A relief valve in the underside of a pump housing opens downward whenever trapped gas is over-compressed. This part holds its spring, guides its poppet and lets the gas out. Heights are measured upward from the housing's underside.
- Socket: M42 × 1.5 to 5.5, then 40.5 mm diameter to a shoulder at 8, which narrows to 38 mm.
- Poppet: its disc's back is at 21 when shut; lift 7 mm. A 5.92 mm stem hangs 26 mm below the back. It is of bronze and weighs about 50 g.
- Spring: 12.5 mm outside, 10.9 inside, 13 mm long as fitted, 4 mm when solid.
- A duct with a 36 mm mouth bolts on flush below. Only the stem may stand out into it.
- Flow: the valve seat is 22 mm wide.
- Gas up to 1 bar above the duct, in pulses at about 50 a second while the pump pulls down; about 50 N on the open poppet.
- Quantity: 1,000 a year.

The socket gives only 8 mm of depth, so guide, spring seat and stop have to be one compact piece. I turn it from 304 bar, cutting thread, seat and stem bore in one chucking so that the poppet meets its seat squarely.

The body is a 7.5 mm disc. A plain 40 mm nose meets the shoulder at 8, and the thread below it ends 0.5 mm inside the housing, so the duct still closes flat.

A 10 mm tube rises 6 mm from the spring's seat and stops the poppet after its 7 mm. The spring then still has 6 mm, more than its solid 4. At rest on the stop, 50 N on 50 mm² is only 1 MPa. But each pulse throws the poppet against it: 50 N over 7 mm is up to 0.35 J, which brings its 50 g to 3.7 m/s. If the tube's 300 mm³ took that blow alone, it would see some 680 MPa. The poppet and the disc give too, but not so much that I can count on staying below the 200 at which 304 yields. The guide must therefore be turned from 17-4 PH bar instead, hardened to a yield of 1,000. The poppet's bronze is softer, so the stop's life is still open: before the series is made, such a guide and a poppet must run for ten million blows, 56 hours at 50 a second, and show no peening or cracks. With the disc's thickness the 6 mm bore guides 13.5 mm of stem at both ends of the lift.

Six 9.5 mm holes give 425 mm², more than the seat's 380. They lie within 34 mm diameter, inside the duct's mouth, and a pin spanner turns the guide by them.

The part in OpenSCAD (millimetres):

```openscad
// Blow-off guide. Guides and stops the relief valve's poppet; a pin spanner turns it by its holes. Origin on the spring's seat.

$fn = 96;
eps = 0.01;

VALVE_LIFT = 7;
POPPET_T = 4;
STEM_D = 6;
OUTLET_THREAD = 42;
SPIDER_HOLES = [for (a = [0:60:300]) 12.2 * [cos(a), sin(a)]];
SPIDER_HOLE_D = 9.5;
BLOW_FLOOR_Z = 8;
BLOW_SEAT_Z = 25;
BLOW_GUIDE_T = 7.5;
BLOW_THREAD_L = 5.5;
BLOW_SPRING_L = BLOW_SEAT_Z - POPPET_T - BLOW_FLOOR_Z;

// Revolves a closed profile of (diameter, z) about Z.
module turn(profile) {
    rotate_extrude()
        polygon([for (p = profile) [p[0] / 2, p[1]]]);
}

nose = OUTLET_THREAD - 2;
thread = BLOW_THREAD_L - BLOW_FLOOR_Z;
stop = BLOW_SPRING_L - VALVE_LIFT;

difference() {
    turn([
        [STEM_D, -BLOW_GUIDE_T],
        [OUTLET_THREAD, -BLOW_GUIDE_T],
        [OUTLET_THREAD, thread - 0.8],
        [nose, thread],
        [nose, 0],
        [10, 0],
        [10, stop],
        [STEM_D, stop]
    ]);
    for (p = SPIDER_HOLES)
        translate([p[0], p[1], -BLOW_GUIDE_T - eps])
            cylinder(d = SPIDER_HOLE_D, h = BLOW_GUIDE_T + 2 * eps);
}
```
